Each drive wheel of a robotic mower wears a coloured trim ring round its cover; the year's need is 80,000. With the wheel's outer face as zero, the ring lies on a flat that reaches out to 90 mm radius. A low rib on the wheel, 77 mm in outer radius and 1.4 mm high, is there to centre it. The wheel's cover snaps on afterwards: its rim, 82 mm in radius, comes to rest 1.5 mm above the face, and its edge rises to about 5 mm there. The ring may stand out by up to 10 mm. It carries no load but knocks from lawn edging, and sees sun, mud and a garden hose.

The cover already snaps onto the wheel, so it can hold the ring too, and the ring needs no clips or glue. I give it a thin inner flange, 1.5 mm thick, that reaches in to 77.3 mm radius. The cover's rim traps this flange against the wheel, and the cover's edge centres the ring with 0.2 mm of play. Until the cover is on, the rib inside the flange holds the ring to within 0.3 mm. The cover's rim has 0.5 mm to the ring's upper edge as it comes in, so it clears the edge by 0.2 mm. A flange that reached in only to 77.6 mm would let the ring hang 0.6 mm off centre, and the rim could catch there by 0.1 mm.

Outside the cover the section rises to 4.7 mm, level with the cover's edge, and leaves a joint of 0.2 to 0.6 mm. From there it slopes down to 1.2 mm at the outer radius of 89 mm, so that edging stones glance off.

The material is ASA, coloured through, which holds its colour in the sun and hides scratches better than paint. The back is flat but for one groove, and nothing is undercut, so a plain two-part injection mould makes it. Without the groove, the section outside the cover would be solid and up to 4.7 mm thick, three times the flange, and likely to leave sink marks in the coloured face. The groove runs from 84.2 to 86 mm radius, 2.2 mm deep, and leaves walls of about 1.6 to 2.6 mm there. Its sides taper a little, so that it leaves the mould easily.

CAD program (build123d, mm):

```python
"""Wheel ring."""

from build123d import *

RING_R = 89
COVER_R = 82
COVER_RIM = 1.5


def turned(*profile):
    """A body of revolution about z, from points (radius, z)."""
    return Solid.revolve(Face(Wire.make_polygon([(r, 0, z) for r, z in profile])), 360, Axis.Z)


def put(shape, *spots, mode=Mode.ADD):
    """Adds a feature to the piece in hand at each of these places."""
    with Locations(*spots or [(0, 0)]):
        add(shape, mode=mode)


with BuildPart() as ring:
    put(turned((COVER_R - 4.7, 0), (RING_R, 0), (RING_R - 0.05, 1.2), (RING_R - 2.6, 4), (RING_R - 4.2, 4.7), (COVER_R + 0.5, 4.7), (COVER_R + 0.2, COVER_RIM), (COVER_R - 4.7, COVER_RIM)))
    # A groove in the back keeps the section thin, against sink marks in the face
    put(turned((COVER_R + 2.2, 0), (RING_R - 3, 0), (RING_R - 3.1, 2.2), (COVER_R + 2.3, 2.2)), mode=Mode.SUBTRACT)

result = ring.part
```
